- The part gives thread to one of two M12 lifting eyes (JIS B 1168) on top of a welded steel column.
- The eye has a 22 mm shank and a 25 mm collar, and must screw down fully.
- Datum: the eye's axis. The column's top plate is 12 mm thick and already tapped M12 here. Its side edge is 24 mm away, with an 8 mm wall under it; its rear edge is 87 mm behind.
- Nothing may stand over either edge, since covers close against them.
- Load: the column alone, about 85 kg. Take all of it, 834 N, on this one eye.
- Needed: 150 a year, painted with the column.

In the 12 mm top plate alone, the 22 mm shank would hold by 12 mm of thread and stick out 10 mm inside the column. A 15 mm pad on top makes the two together 27 mm thick, so the shank ends inside the plate.

Threads that are tapped apart do not run on into each other: in the plate's M12 thread the shank would jam where it enters, with 7 mm still to go. The top plate's designer is therefore asked for a plain 13.5 mm hole here in place of the thread. The eye then screws down fully and holds by the pad's 15 mm of thread alone, 1.25 times its diameter, which is ample for 834 N.

The pad is S235, like the plate it is welded to, and is laser-cut and tapped in a jig. It is 40 mm wide, so the 25 mm collar sits flat and 4 mm is left at the side edge for the weld. It is 140 mm long, and the hole is 15 mm off its middle, so it ends 2 mm short of the column's rear edge.

The load is small: 834 N over some 320 mm of weld. The rear end stays unwelded, since a bead on its 2 mm ledge would run over the column's edge.

The part in CadQuery (millimetres):

```python
"""Eye pad. The origin is the middle of its underside; the eye's axis stands at y = -15, and +y points to the column's rear."""

import cadquery as cq

EYE_Y = -17
EYE_PAD = (40, 140, 15)
EYE_PAD_Y = -2


def make_eye_pad():
    return (
        cq.Workplane("XY")
        .box(*EYE_PAD, centered=(True, True, False))
        .faces(">Z")
        .workplane(origin=(0, 0, EYE_PAD[2]))
        .pushPoints([(0, EYE_Y - EYE_PAD_Y)])
        .hole(12)  # M12, the eye's only thread: the plate's hole is to be plain, 13.5 mm
    )


result = make_eye_pad()
```
